- Closes one end of a rotary tiller's frame. The removable side plate with the rotor's bearing is bolted to it.
- Datum: the rotor's axis; positions in mm as rearward, up.
- Two 70 mm square cross tubes end against its inner face, centred at (±280, 240). A 3 mm cover sheet lies on them, its top at 278.
- The side plate has three M16 bolts, at (−165, 173), (0, 173) and (165, 173), with nuts inside.
- A hinged rear board turns on an M12 bolt at (291, 170).
- Worst load: a stone pushes the rotor with 9 kN, all of it at this end.
- Soil wears and wets it.
- One shape should fit left and right. 20 a year.

Everything here meets in one plane, so a flat laser-cut plate does it, in S355 and welded to the tubes. With holes straight through, it fits either end.

It runs 319 mm to each side of the rotor's axis, 4 mm beyond the tubes, and its top stands 3 mm above the cover. Both ledges take fillet welds. The lower edge lies 25 mm below the bolt row. The outer bolts stand 80 mm beside the tubes, which leaves room for a socket on their nuts.

At 8 mm thick the bolts bear easily. 9 kN at 173 mm below the row gives 1.56 kNm, or 4.7 kN on each outer bolt. With a 3 kN share of the push that is at most 7.7 kN over 16 × 8 mm, or 60 MPa. The holes are 17.5 mm for the M16 bolts and 13.5 mm for the hinge, and the corners are rounded by 10 mm.

The model, in CadQuery:

```python
"""End plate. x runs rearward and y up; the rotor's axis stands at (1555, 225)."""

import cadquery as cq

CLEAR = {3: 3.4, 4: 4.5, 6: 6.6, 8: 9, 10: 11, 12: 13.5, 16: 17.5, 20: 22}

TILLER_X = 1555
HOOD_Z = 500
BEAM_PITCH = 560
HOOD_X = (TILLER_X - BEAM_PITCH / 2 - 35, TILLER_X + BEAM_PITCH / 2 + 35)
END_T = 8
CHEEK_Z = 370
CHEEK_BOLTS = [(TILLER_X + k * 165, CHEEK_Z + 28) for k in (-1, 0, 1)]
BOARD_PIVOT = (1846, 395)

x0, x1 = HOOD_X[0] - 4, HOOD_X[1] + 4
y0, y1 = CHEEK_Z + 3, HOOD_Z + 6

result = (
    cq.Workplane("XY")
    .moveTo((x0 + x1) / 2, (y0 + y1) / 2)
    .rect(x1 - x0, y1 - y0)
    .extrude(END_T)
    .edges("|Z")
    .fillet(10)
    .faces(">Z")
    .workplane(origin=(0, 0, 0))
    .pushPoints(CHEEK_BOLTS)
    .hole(CLEAR[16])
    .pushPoints([BOARD_PIVOT])
    .hole(CLEAR[12])
)
```
